Electronics in a drone's nose sit in a tray under a cover, and the joint between them must keep out hose water and spray. Both rims are flat and follow one outline, measured forward from the middle of the cross beam that the tray's rear part lies on: 95 mm to each side from x = -37 to 87, then narrowing to 52 mm to each side at x = 136, with corners of 18 mm radius. The flat land runs 7.5 mm inward from that line. Spacers under the cover's four screws stand just outside the line and hold the rims 1.4 mm apart. The cover comes off for repairs, perhaps twice a season. One per aircraft makes 600 a year.

The spacers fix the gap, so the seal only has to fill it softly. Self-adhesive closed-cell foam 2 mm thick is squeezed to 1.4, by 30%, which is enough to follow moulded rims without bowing them between four screws. Open cells would let water through at so light a squeeze.

It is one closed ring, with no joint that could leak. The outer edge lies 0.5 mm inside the rim's outline and so stays clear of the spacers. The inner edge follows the land's at 7.5 mm, which leaves a band 7 mm wide, nearly all the land there is. The corners run parallel to the rim's, with 17.5 mm outside and 10.5 inside.

A steel-rule die cuts both edges in one stroke. The adhesive keeps the ring on one rim when the cover is lifted, so it doesn't have to be laid again at each repair.

The part in build123d (millimetres):

```python
"""Nose seal."""

from collections import namedtuple
from build123d import *

PLASTIC_WALL = 2.5
Bay = namedtuple("Bay", "rear shoulder front half tip high low")
NOSE = Bay(-37, 87, 136, 95, 52, 52, 16)
RIM_W = 5
SEAL_T = 2


def outline(points, radius=0, plane=Plane.XY):
    """A polygon with rounded corners."""
    with BuildSketch(plane) as sketch:
        Polygon(*points, align=None)
        if radius:
            fillet(sketch.vertices(), radius)
    return sketch.sketch


def grown(points, amount):
    """An anticlockwise polygon with its edges moved outward, all by one amount or each by its own."""
    count = len(points)
    amounts = amount if isinstance(amount, list) else [amount] * count
    lines = []
    for a, b, by in zip(points, points[1:] + points[:1], amounts):
        normal = Vector(b[1] - a[1], a[0] - b[0]).normalized()
        lines.append((normal.X, normal.Y, normal.dot(Vector(a)) + by))
    return [((c * q - r * b) / (a * q - p * b), (a * r - p * c) / (a * q - p * b)) for (a, b, c), (p, q, r) in zip(lines[-1:] + lines, lines)]


def block(points, z0, z1, radius=0, draft=0, mode=Mode.ADD):
    """A prism on a polygon at z0 that narrows towards z1."""
    face = outline(points, radius, Plane.XY.offset(z0)).face()
    extrude(face if z1 > z0 else -face, abs(z1 - z0), taper=draft, mode=mode)


def bay_plan(bay, grow=0):
    return grown([(bay.rear, -bay.half), (bay.shoulder, -bay.half), (bay.front, -bay.tip), (bay.front, bay.tip), (bay.shoulder, bay.half), (bay.rear, bay.half)], grow)


SEAL_EDGES = ((-0.5, 17.5), (-RIM_W - PLASTIC_WALL, 10.5))  # how far each edge lies from the rim, and its corner radius
bay = NOSE

with BuildPart() as part:
    for (grow, radius), mode in zip(SEAL_EDGES, (Mode.ADD, Mode.SUBTRACT)):
        block(bay_plan(bay, grow), 0, SEAL_T, radius, mode=mode)

result = part.part
```
